- Holds the nose roller of a floor robot and swivels freely, so the robot can turn on the spot.
- Datum: swivel axis and floor, mm.
- Socket in the chassis: 40 across, open at height 10, flat roof at 29.
- Steel stem on the swivel axis: 4 mm, knurled where the carrier is pressed on, turning in the chassis. Its head, 6.4 across and 1.3 thick, lies in the roller's slot, under the carrier's roof at 23.5; the carrier must turn with the stem.
- Roller: barrel 22 across and 19 wide, its axis 7 from the swivel axis and 11 above the floor, on a loose steel pin of 2 × 25.
- Load: up to 19 N upward from the floor.
- Hair winds round the roller, so the owner must be able to take it out by hand.
- Underside at least 4 above the floor. 50,000 a year.

Two things decide this part: low swivel friction and a roller that pulls out. Acetal suits both, since it slides well and springs back.

Only an 8 mm boss touches the socket's roof. The rest of the top stays 3.7 mm below it, and the side keeps at least 1.6 mm clear, so fluff does not jam the swivel. The bore is 3.91 mm, a press fit on the 4 mm stem.

The pin sits in two open jaws, each with 1 mm of wall beside it. Their throats are 1.7 mm wide, so the 2 mm pin snaps through. The robot's weight pushes it deeper into its seat, while a pull on the roller frees it.

The roller's slot is 19.8 mm wide at its mouth, 0.4 mm clear at each side; its draft leaves 0.25 mm at the top of the roller's ends. Outside, the carrier is a dome ending 5 mm above the floor, which slides over rug edges. It is gated on the rim, so the boss stays flat.

The part in CadQuery (millimetres):

```python
"""Caster carrier."""

import math
import cadquery as cq

THIN = 1.8
DRAFT = 0.6
PIN_D = 2
CARRIER_R = 18.2
CARRIER_Z = 5
CARRIER_ROOF = 23.5
SOCKET_TOP = 29
ROLLER_D, ROLLER_W, TRAIL = 22, 19, 7
STEM_D = 4
CASTER_PIN_L, JAW_T, JAW_W, JAW_THROAT = 25, 1, 2, 1.7  # the roller's pin, and the open jaws that it snaps into

top, half, axle = CARRIER_ROOF + THIN, ROLLER_W / 2 + 0.4, ROLLER_D / 2
back, jaw, roof = TRAIL - ROLLER_D / 2 - 1, PIN_D / 2 + JAW_T, axle + 2.5


def block(x0, x1, y0, y1, z0, z1):
    """A block that rises from z0 to z1, and narrows by the draft."""
    return (
        cq.Workplane("XY", origin=((x0 + x1) / 2, (y0 + y1) / 2, z0))
        .rect(x1 - x0, y1 - y0)
        .extrude(z1 - z0, taper=DRAFT)
    )


def bowl(t):
    r = (10 - t) * math.sqrt(0.5)
    return (
        cq.Workplane("XZ")
        .moveTo(0, CARRIER_Z + t)
        .lineTo(8, CARRIER_Z + t)
        .threePointArc((8 + r, CARRIER_Z + 10 - r), (CARRIER_R - 0.2 - t, CARRIER_Z + 10))
        .lineTo(CARRIER_R - t, top)
        .lineTo(0, top)
        .close()
        .revolve(360, (0, 0, 0), (0, 1, 0))
    )


def roller_room(t, z1):
    """A drafted room with straight sides and a back that bulges by 2.8."""
    w, h = half + t, z1 - CARRIER_Z
    r = (w**2 + 2.8**2) / (2 * 2.8)
    bulge = cq.Solid.makeCone(
        r, r - h * math.tan(math.radians(DRAFT)), h, cq.Vector(0, back - t + r, CARRIER_Z)
    )
    return block(-w, w, -20, 20, CARRIER_Z, z1).intersect(cq.Workplane(obj=bulge))


def notch(t, z1):
    x = CASTER_PIN_L / 2 + 0.4 + 3 * t
    return block(-x, x, TRAIL - jaw - 1.1 - t, TRAIL + 4.5 + t, CARRIER_Z, z1)


room = bowl(1.6).cut(roller_room(1.6, top)).cut(notch(1.4, roof + 1.5))

# the robot's weight seats the pin; a pull on the roller takes both out, to clear hair
pin = cq.Workplane("YZ").center(TRAIL, axle).circle(PIN_D / 2).extrude(CARRIER_R, both=True)
throat = (
    cq.Workplane("YZ")
    .center(TRAIL, axle)
    .polyline([
        (JAW_THROAT / 2, 0),
        (JAW_THROAT / 2, -1),
        (JAW_THROAT / 2 + 0.5, -2),
        (-JAW_THROAT / 2 - 0.5, -2),
        (-JAW_THROAT / 2, -1),
        (-JAW_THROAT / 2, 0),
    ])
    .close()
    .extrude(CARRIER_R, both=True)
)
jaws = (
    cq.Workplane("XY", origin=(0, 0, roof))
    .pushPoints([(half + JAW_W / 2, TRAIL), (-half - JAW_W / 2, TRAIL)])
    .rect(JAW_W, 2 * jaw)
    .extrude(axle - 2 - roof, taper=DRAFT)
    .cut(pin)
    .cut(throat)
)

socket = cq.Workplane("XY", origin=(0, 0, top)).circle(4).extrude(SOCKET_TOP - top, taper=DRAFT)

bore_r = (STEM_D - 0.09) / 2  # pressed on the stem's knurl
bore = cq.Workplane("XY", origin=(0, 0, CARRIER_ROOF)).circle(bore_r).extrude(SOCKET_TOP - CARRIER_ROOF)
lead_in = cq.Workplane(obj=cq.Solid.makeCone(bore_r + 0.3, bore_r - 0.1, 0.4, cq.Vector(0, 0, CARRIER_ROOF)))

result = (
    bowl(0)
    .cut(room)
    .union(socket)
    .cut(roller_room(0, CARRIER_ROOF))
    .cut(notch(0, roof))
    .union(jaws)
    .cut(bore)
    .cut(lead_in)
)
```
